A link under each door of a cabinet ends its swing at 105 degrees. It runs from a stud on the door to a slider in a slot of the rail below. Heights count from the rail's top, lengths from the door's pivot.

- **Stud:** 8 mm in diameter, 150 mm from the pivot. The link turns on it in a space from 3.3 to 5.4 mm high.
- **Slider:** an 8 mm pin with a shoulder at 3.3 mm. It stands 390 mm from the pivot with the door shut, in line with stud and pivot, and 152.5 mm at the end of the swing.
- **Door:** its underside is at 6.2 mm.
- **Load:** 100 N at the door's free edge, 439 mm out, against the stop. The link's line then passes 92 mm from the pivot.
- **Hands:** left and right doors.
- **Cleaning:** 70% isopropanol, weekly.
- **Quantity:** 1,200 a year.

In this narrow gap a flat link is enough, because the stop only pulls on it. I laser-cut it from 1.9 mm 304 sheet and deburr the edges. It needs no bend and no paint.

The holes are 390 - 150 = 240 mm apart, which lays the link straight under the shut door. Both are 8.2 mm. One turns on the stud, and in the other the 0.1 mm round the slider's pin is filled with silver solder. The link is the same from either end and either face, so one part serves left and right doors.

The stop pulls with 100 N x 439 / 92 = 480 N. At 16 mm wide, the link keeps 3.9 mm of steel on each side of a hole, 7.8 x 1.9 mm together, which gives 32 MPa in tension.

The thickness follows from the stud: 1.9 mm leaves 0.2 mm of play in its 2.1 mm space, and 1 mm under the door. The ends are rounded about the holes.

The part in build123d (millimetres):

```python
"""Door stay. Lies under the shut door, from a stud on the door to a slider in the rail. Heights of all three count from the rail's top. Here x = 0 is the stud's axis, 150 mm from the door's pivot, and the slider's hole lies at x = -240."""

from build123d import *

STAY_L = 240
STAY_W = 16
STAY_T = 1.9
STAY_Z = 3.3
STAY_PIN = 8

with BuildPart() as p:
    with BuildSketch(Plane.XY.offset(STAY_Z)), Locations((-STAY_L / 2, 0)):
        SlotCenterToCenter(STAY_L, STAY_W)
        with GridLocations(STAY_L, 0, 2, 1):
            Circle(STAY_PIN / 2 + 0.1, mode=Mode.SUBTRACT)
    extrude(amount=STAY_T)

result = p.part
```
